Design the housing over five terminals, four live and one earth (400 V, 32 A), on a car charger's backplate. No finger may touch them with the electronics module off. Yearly need: 100,000.

Datum: centreline, the terminals' wire ends, their undersides.

- Terminals: 22 mm pitch, 11 × 30.5 × 16 mm high. Wire axis z 6.7, bore 7.5 mm. M6 clamp screws at y 6.5, 5 Nm, rise to z 21 when open.
- Contact springs on their sides reach y 48.3; rivet heads reach 7.9 mm from each pole's centre.
- Module: back at z 26. Its blades, 8 mm along y and 1.5 mm thick, enter centred at y 54 and slide down to 46; earth runs 2 mm lower.
- Insulating floor at z 0, 108 × 67 mm from y −4.5, with rims 1.8 mm high inside.
- Bosses for 2.9 mm screws: tops at z 7, at (±33, −9.5) and (0, 67.5).

Drips may fall from above. Outside it is −30 to +50 °C.

The terminals need wire, key and blade to reach them, but no finger. I cover them with one box open at the bottom, moulded in PBT-GF30 V0, which resists flame and keeps its shape beside hot brass. Walls and roof are 1.5 mm; a partition stands in each 6.2 mm gap between rivet heads.

- **Blades:** keyhole slots, 5 mm wide where a blade enters and 2.8 mm where it seats.
- **Key:** 6.8 mm holes in collars 5 mm high. An open clamp screw stands 3.5 mm above the roof, and the collar still covers it by 1.5 mm.
- **Wire:** mouths up to 9.5 × 11 mm, with the brass 4.5 mm behind. Empty and open, they would be the weak spot: 4.5 mm behind its tip a test finger is only about 8.5 × 6 mm, so it would reach the brass. A 0.8 mm web therefore closes each mouth, and is broken out with a screwdriver only for a wire. Before the mould is made, each mouth must be checked with a test finger.

A visor above the slots reaches to 0.5 mm from the module's back and keeps drips off the bare blades.

Cheeks beside each clamp screw keep the terminal from tipping sideways. They start 2.5 mm up, clear of the floor's rims. Their draft takes 0.28 mm from the gap between them by the roof: 11.2 mm at the floor would end at 10.92 mm, too tight for an 11 mm terminal, so I start from 11.6 mm, which leaves 11.3 mm. The lower ears lie between poles, out of the wires' way.

CAD program (build123d, mm):

```python
"""Terminal block. Y points up the wall and Z out of it; the brief's datum lies at y = 130, z = 4."""

from build123d import *

WALL = 2.5
DRAFT = 0.5
CLEAR = 3.4
BOSS = 7
POLES = {"PE": (0, 0), "N": (-16, 0), "L1": (16, 0), "L2": (8, -13.9), "L3": (-8, -13.9)}  # only the number of poles matters here, not these places
BED_Z = 30
DOCK_TRAVEL = 8
POLE_PITCH, BLADE_Y = 22, 176
POLE_X = {pole: (k - 2) * POLE_PITCH for k, pole in enumerate(POLES)}
BLADE_T = 1.5
TERMINAL_W = 11
TERMINAL_H = 16
TERMINAL_Y = 130
TERMINAL_Z = 4
CORE_D = 7.5
CORE_Z = 6.7
CLAMP_D = 6
CLAMP_Y = 6.5
BLOCK_W, BLOCK_L, BLOCK_Y, BLOCK_WALL, BLOCK_EAR_Z, GUARD_H = 108, 67, 159, 1.5, 11, 5
MOUTH_WEB, VISOR_W, VISOR_Y, VISOR_GAP = 0.8, 104, 191.4, 0.5
BLOCK_SCREWS = [(x, BLOCK_Y + s * (BLOCK_L / 2 + 5)) for x, s in ((-33, -1), (33, -1), (0, 1))]  # clear of the cores' lanes beside the block


def level(z):
    return Plane.XY.offset(z)


def across(y):
    """The plane at height y, with X and Z as its axes; it faces down."""
    return Plane.XZ.offset(-y)


def pairs(x, ys):
    return [(s * x, y) for s in (-1, 1) for y in ys]


def wire_mouths():
    """They stop short of the block's outer face, and leave a web that is broken out for a wire."""
    with BuildPart() as mouths:
        with BuildSketch(Plane(across(TERMINAL_Y).location * Rot(-DRAFT, 0, 0))) as shape:  # leans with the drafted wall
            with Locations([(x, TERMINAL_Z - 1) for x in POLE_X.values()]):
                Trapezoid(CORE_D + 2, CORE_Z + CORE_D / 2 + 1.5, 86, align=(Align.CENTER, Align.MIN))
            fillet(shape.vertices().group_by(Axis.Y)[-1], 3)
        extrude(amount=TERMINAL_Y - (BLOCK_Y - BLOCK_L / 2) - MOUTH_WEB)
    return mouths.part


def block_ears(width):
    with BuildSketch() as ears, Locations([(x, y + (3 if y < BLOCK_Y else -3)) for x, y in BLOCK_SCREWS]):
        SlotCenterToCenter(6, width, rotation=90)
    return ears.sketch


def chambers(inset=0):
    """One for each pole."""
    with BuildSketch() as rooms, Locations((0, BLOCK_Y)):
        Rectangle(BLOCK_W - 2 * (BLOCK_WALL + inset), BLOCK_L - 2 * (BLOCK_WALL + inset))
        with GridLocations(POLE_PITCH, 0, len(POLES) - 1, 1):
            Rectangle(BLOCK_WALL + 2 * inset, BLOCK_L, mode=Mode.SUBTRACT)
        fillet(rooms.vertices(), 1)
    return rooms.sketch


roof = TERMINAL_Z + TERMINAL_H
columns = [(x, 0) for x in POLE_X.values()]
with BuildPart() as block:
    with BuildSketch(level(TERMINAL_Z)), Locations((0, BLOCK_Y)):
        RectangleRounded(BLOCK_W, BLOCK_L, 2.5)
    extrude(amount=TERMINAL_H + BLOCK_WALL, taper=DRAFT)
    with BuildSketch(level(BLOCK_EAR_Z)):
        add(block_ears(BOSS + 1))
    extrude(amount=WALL)
    # the chambers, with cheeks beside the clamp screws that end above the base's rims
    with BuildSketch(level(TERMINAL_Z)):
        add(chambers())
        with Locations(columns), Locations(pairs(TERMINAL_W / 2 + 3.3, [TERMINAL_Y + CLAMP_Y])):
            Rectangle(6, BLOCK_WALL, mode=Mode.SUBTRACT)
    extrude(amount=TERMINAL_H, taper=DRAFT, mode=Mode.SUBTRACT)
    with BuildSketch(level(TERMINAL_Z)):
        add(chambers())
    extrude(amount=2.5, taper=DRAFT, mode=Mode.SUBTRACT)
    # a visor reaches to the module's back, and keeps wires and drips off the bare blades
    with BuildSketch(level(roof + BLOCK_WALL)), Locations((0, VISOR_Y)):
        SlotOverall(VISOR_W, BLOCK_WALL)
    extrude(amount=BED_Z - VISOR_GAP - roof - BLOCK_WALL, taper=DRAFT)
    # collars for the key, keyholes for the blades
    with BuildSketch(level(roof + BLOCK_WALL)), Locations(columns), Locations((0, TERMINAL_Y + CLAMP_Y)):
        Circle(5)
    extrude(amount=GUARD_H, taper=1)
    with BuildSketch(level(roof)), Locations(columns):
        with Locations((0, TERMINAL_Y + CLAMP_Y)):
            Circle(CLAMP_D / 2 + 0.4)
        with Locations((0, BLADE_Y)):
            SlotOverall(16, BLADE_T + 1.3, rotation=90)
        with Locations((0, BLADE_Y + DOCK_TRAVEL)):
            SlotOverall(12, 5, rotation=90)
    extrude(amount=BLOCK_WALL + GUARD_H + 1, taper=DRAFT, mode=Mode.SUBTRACT)
    add(wire_mouths(), mode=Mode.SUBTRACT)
    with Locations(BLOCK_SCREWS):
        Hole(CLEAR / 2 + 0.1)

result = block.part
```
